Design the bumper of a 26 kg outdoor robot that may run into things at 5 km/h, a knock of about 25 J. From the ground under its drive axle (x right, y forward, z up), the flat front it is fixed to starts at y = 632, z = 283, leans back by 22° and is about 190 wide at that height. Behind the bumper's ends, the hull's side plates finish at x = ±153, y = 600, between z = 281 and 322, and their corners need cover too. A lamp above stands out to y = 620. Forty a year are needed.

The bumper should meet an obstacle before the lamp or the side plates' corners do. A round tube has no edges to catch and can be welded straight to the front.

I use 6063 tube, 22 × 2 mm, bent while soft and then aged to T6. Its axis lies at z = 301, level with the side plates' ends. The straight middle, 183 mm long, rests against the flat front. The tube's foremost line is then at y = 648, almost 30 mm ahead of the lamp.

Both ends sweep back by 25°, and their axis ends at x = ±173. They pass just in front of the side plates' corners and overhang them by almost 20 mm. The gap at these corners is 2.3 mm, and one degree too much in a bend takes up about 1 mm. A sweep of 27° would leave only 0.3 mm, so the ends might strike the corners before the middle rests on the front. The bends have a centreline radius of 66 mm, three tube diameters, which keeps the thin wall from wrinkling. Whether the tube takes 25 J without a dent has to be tested.

The model, in build123d:

```python
"""Nose bar. The bumper."""

import math
from build123d import *

SHEET = 2
NOSE_Z = 281
BAR_D, BAR_Z, BAR_HALF = 22, 301, 106
BAR_SWEEP, BAR_ARM, BAR_R = 25, 74, 66  # its swept-back ends, 2.3 clear of the side plates' corners
COWL_LEAN = 22
COWL_FOOT_Y = 632
CUT = Mode.SUBTRACT


def sin(angle):
    return math.sin(math.radians(angle))


def cos(angle):
    return math.cos(math.radians(angle))


def X(x):
    return Plane((x, 0, 0), z_dir=(1, 0, 0))


def Z(z):
    return Plane.XY.offset(z)


def corner(*planes):
    """The point where three planes meet."""
    a, b, c = (p.z_dir for p in planes)
    da, db, dc = (p.z_dir.dot(p.origin) for p in planes)
    return (b.cross(c) * da + c.cross(a) * db + a.cross(b) * dc) / a.dot(b.cross(c))


def left(point):
    return Vector(-point.X, point.Y, point.Z)


FLOOR_Z = NOSE_Z + SHEET
COWL_FACE = Plane((0, COWL_FOOT_Y, FLOOR_Z), (1, 0, 0), (0, cos(COWL_LEAN), sin(COWL_LEAN)))


def yz(first, second):
    point = corner(X(0), first, second)
    return point.Y, point.Z


BAR_Y = yz(COWL_FACE.offset(BAR_D / 2), Z(BAR_Z))[0]
BAR_TIP = Vector(BAR_HALF + BAR_ARM * cos(BAR_SWEEP), BAR_Y - BAR_ARM * sin(BAR_SWEEP), BAR_Z)
BAR_PATH = [left(BAR_TIP), Vector(-BAR_HALF, BAR_Y, BAR_Z), Vector(BAR_HALF, BAR_Y, BAR_Z), BAR_TIP]
points = BAR_PATH
d = BAR_D
r = BAR_R
wall = SHEET

with BuildPart() as rod:
    with BuildLine() as path:
        FilletPolyline(*points, radius=r)
    with BuildSketch(Plane(points[0], z_dir=points[1] - points[0])):
        Circle(d / 2)
        if wall:
            Circle(d / 2 - wall, mode=CUT)
    sweep(path=path.line)

result = rod.part
```
